- Holds a row of loose tool segments, 1270 mm long in all, upright on the folding leaf of a box brake. Users regroup them for every box.
- Datums: the leaf plate's top edge and the upright plane through the hinge.
- Segments are 14 mm thick. They stand on the edge, in front of the plane, each with M10 screws 23 mm above the edge, at any place along the row. Standard nuts for a 12 mm T-slot (DIN 650) are wanted.
- The leaf plate's machined rear seat lies 4 mm behind the plane and reaches 79 mm down. It has nine M10 threads, 150 mm apart and 28 mm down.
- With the leaf down, this part stops against a flat bed front, 28 mm behind the plane. The bed ends 40 mm below the edge. From there down stand two uprights, 1280 mm apart, whose fronts lie 25 mm behind the plane.
- Folding tips the segments forward with about 120 N m over the whole row.
- 500 a year.

Since segments may stand anywhere along the row, a continuous T-slot beats tapped holes. The rail is milled all over to 1270 x 120 x 28 mm from one larger C45 bar, so the segments have a single straight seat. C45 resists denting by the nuts better than mild steel.

It stands 46 mm above the leaf's edge, with the slot's middle at 23 mm. The slot is 20 mm deep with lips 12 mm thick. Tipping loads the screws with 120 / 0.023 = 5.2 kN in all, little for a row of them.

Below the edge, the rail steps back by 4 mm and reaches 74 mm down behind the leaf plate. The step rests on the plate and sets the height.

The nine screws enter from behind. Their counterbores are 17 mm deep, so the heads lie 7 mm under the surface and the back can meet the bed flat. That leaves 7 mm under each head. The two lower end corners are cut off by 35 mm, which widens the 5 mm gap to each upright.

The model, in build123d:

```python
"""Segment rail. The segments' seat on z = 0, and on y = 0 the ledge that rests on the leaf plate."""

from build123d import *

SIDES = (-1, 1)  # left, right
WORK_LENGTH = 1270
SEAT_DEEP = 2
SCREW_HOLE = 11
SCREW_SINK = 18
ROW_PITCH, ROW_COUNT = 150, 9  # screws into the leaf plate
ROW = [(k - (ROW_COUNT - 1) / 2) * ROW_PITCH for k in range(ROW_COUNT)]
SLOT_THROAT, SLOT_ROOM_W, SLOT_ROOM_H, SLOT_FLOOR = 12, 19, 8, 20  # T-slot 12, DIN 650
BED_Y = 28
TOOL_SCREW_AT = 92
TOOL_T = 14  # of a segment
SEGMENT_H = 115
LEAF_T = 20
LEAF_REAR = LEAF_T - TOOL_T
RAIL_SEAT_Y, RAIL_SCREW_DOWN, RAIL_SCREW_GRIP = LEAF_REAR - SEAT_DEEP, 28, 7
RAIL_UP, RAIL_DOWN, RAIL_CHAMFER, RAIL_CORNER = 46, 74, 2, 35


def t_slot(y, length):
    """T-slot 12 along x, in a face at z = 0."""
    with BuildSketch(Plane.YZ) as section:
        with Locations((y, -SLOT_FLOOR)):
            Rectangle(SLOT_THROAT, SLOT_FLOOR, align=(Align.CENTER, Align.MIN))
            Rectangle(SLOT_ROOM_W, SLOT_ROOM_H, align=(Align.CENTER, Align.MIN))
    extrude(section.sketch, length / 2, both=True, mode=Mode.SUBTRACT)


with BuildPart() as rail:
    with BuildSketch(Plane.YZ) as section:
        Polygon((RAIL_UP, 0), (0, 0), (0, -RAIL_SEAT_Y), (-RAIL_DOWN, -RAIL_SEAT_Y), (-RAIL_DOWN, -BED_Y), (RAIL_UP, -BED_Y), align=None)
        chamfer(section.vertices().group_by(Axis.Y)[0], RAIL_CHAMFER)
    extrude(amount=WORK_LENGTH / 2, both=True)
    with BuildSketch() as clipped:
        with Locations(*[(s * WORK_LENGTH / 2, -RAIL_DOWN) for s in SIDES]):
            RegularPolygon(RAIL_CORNER, 4)
    extrude(clipped.sketch, -BED_Y, mode=Mode.SUBTRACT)
    t_slot(SEGMENT_H - TOOL_SCREW_AT, WORK_LENGTH)
    with Locations(*[Plane((x, -RAIL_SCREW_DOWN, -BED_Y), z_dir=(0, 0, -1)) for x in ROW]):
        CounterBoreHole(SCREW_HOLE / 2, SCREW_SINK / 2, BED_Y - RAIL_SEAT_Y - RAIL_SCREW_GRIP)

result = rail.part
```
